- Encloses floor, back and top of a ball-throwing head that a motor swings and a user tilts by hand, so mass counts.
- Datum: the outlet's centre; y back into the head, z up its face, x to the side.
- The head's steel side walls have inner faces at x ±169. The front cover ends at y 30.
- Seats inside, each with four M5 threads at x ±148 and 80 mm to either side of its middle: top, at y 211, z 297, rising 10° to the rear; floor, at y 218, z −174, rising 32°.
- A bracket inside the back, at y 437, z 50, leaning back 16°, has two M6 threads 44 mm apart at x 72. A lug outside is screwed to it through this part.
- Balls up to 243 mm drop in through the top.
- Two cables enter from below, each by a grommet for a 20 mm hole.
- Load: stray balls; the bracket takes the recoil. 600 a year.

One sheet can cover all three sides, with no seams to catch a ball or rattle. Aluminium 5052-H32 of 2 mm takes the bends and weighs about 1.6 kg, where steel of that thickness would weigh 4.8 kg.

It is laser-cut flat and rolled at four bends of 80, 180, 180 and 25 mm outside radius. Between them the sheet lies flat on the two seats and the bracket. It is 324 mm wide, which leaves 7 mm to each side wall, and starts at y 32, behind the front cover.

The throat in the top is 268 mm wide for balls of 243 mm. That leaves 28 mm of sheet on each side, and the seat screws sit in the middle of it. A notch 150 mm wide carries the throat on over the rear top bend.

Eight 5.5 mm holes serve the seats and two of 6.6 mm the lug. Two 20 mm holes in the floor take the cables' grommets.

The part in OpenSCAD (millimetres):

```openscad
// Head shell. Floor, back and top of the head in one rolled sheet; the ball drops in through its throat.

$fn = 180;
eps = 0.01;

SIDES = [1, -1];
CLEAR_5 = 5.5;  // clearance holes, by thread
CLEAR_6 = 6.6;

GROMMET_D = 20;
FACE_DEEP = 30;
CHASSIS_X = 172;
CHASSIS_T = 3;
SHELL = [[FACE_DEEP + 2, -260], [82, -260, 80], [407, -60, 180], [470, 159, 180], [390, 331, 25], [FACE_DEEP + 2, 268]];
SHELL_T = 2;
SHELL_X = 162;
THROAT_W = 268;
STRIP_W = 30;
STRIP_HOLES = [[6, 80], [6, -80]];
LUG_T = 12;
LUG_SCREWS = [22, -22];
QUADRANT_X = 60;
QUADRANT_T = 6;
LUG_X = QUADRANT_X + QUADRANT_T + LUG_T / 2;
SHELL_CABLE_HOLES = [[115, 75], [-115, 75]];

STRIP_X = CHASSIS_X - CHASSIS_T - STRIP_W / 2;
STRIP_SCREWS = [for (s = SIDES, h = STRIP_HOLES) [s * (STRIP_X - h[0]), h[1]]];

length = norm([SHELL[5][0] - SHELL[4][0], SHELL[5][1] - SHELL[4][1]]);
bend = 22;

function heading(a, b) = atan2(b[1] - a[1], b[0] - a[0]);

function left(angle) = [-sin(angle), cos(angle)];

// The points of a left-hand bend at b, moved to the left by a distance.
function arc(a, b, c, by) =
    let (
        start = heading(a, b),
        turn = (heading(b, c) - start + 360) % 360,
        centre = [b[0], b[1]] + left(start + turn / 2) * b[2] / cos(turn / 2),
        steps = ceil($fn * turn / 360)
    )
    [for (i = [0:steps]) centre - left(start + turn * i / steps) * (b[2] - by)];

// The parallel on the left of the corners: inside, where they run anticlockwise.
function inset(corners, by) =
    let (n = len(corners) - 1)
    concat(
        [[corners[0][0], corners[0][1]] + left(heading(corners[0], corners[1])) * by],
        [for (k = [1:n - 1]) each arc(corners[k - 1], corners[k], corners[k + 1], by)],
        [[corners[n][0], corners[n][1]] + left(heading(corners[n - 1], corners[n])) * by]
    );

// The section of a sheet, t thick on the left of the corners.
module folded(corners, t) {
    inner = inset(corners, t);
    polygon(concat(inset(corners, 0), [for (i = [len(inner) - 1:-1:0]) inner[i]]));
}

// A round hole, down from its place.
module bore(d, depth) {
    translate([0, 0, -depth]) cylinder(d = d, h = depth);
}

// A place in the head on the line from a to b of its side view: y runs along the line, and z points to its left.
module along(a, b, share = 0.5) {
    translate([0, a[0] + (b[0] - a[0]) * share, a[1] + (b[1] - a[1]) * share])
        rotate([heading(a, b), 0, 0])
            children();
}

module shell_top() {
    along(SHELL[4], SHELL[5]) children();
}

module shell_floor() {
    along(SHELL[1], SHELL[2], 0.42) children();
}

module throat() {
    difference() {
        translate([0, -8])
            hull()
                for (s = SIDES)
                    translate([0, s * (length - 36 - THROAT_W) / 2]) circle(d = THROAT_W);
        translate([-200, -length / 2 + bend - 100]) square([400, 100]);
    }
    translate([0, -length / 2 + bend]) square([150, 80], center = true);
}

module strip_bores() {
    for (p = STRIP_SCREWS)
        translate([p[0], p[1], SHELL_T + 1]) bore(CLEAR_5, 2 * SHELL_T);
}

difference() {
    rotate([90, 0, 90])
        linear_extrude(2 * SHELL_X, center = true)
            folded(SHELL, SHELL_T);

    shell_top() {
        translate([0, 0, -eps]) linear_extrude(SHELL_T + 1 + eps) throat();
        strip_bores();
    }
    along(SHELL[3], SHELL[4], 1)
        cube([150, 2 * bend, 2 * bend + 10], center = true);

    shell_floor() {
        strip_bores();
        for (p = SHELL_CABLE_HOLES)
            translate([p[0], p[1], SHELL_T + 1]) bore(GROMMET_D, 2 * SHELL_T);
    }
    along(SHELL[3], SHELL[2])
        for (y = LUG_SCREWS)
            translate([LUG_X, y, 1]) bore(CLEAR_6, 2 * SHELL_T);
}
```
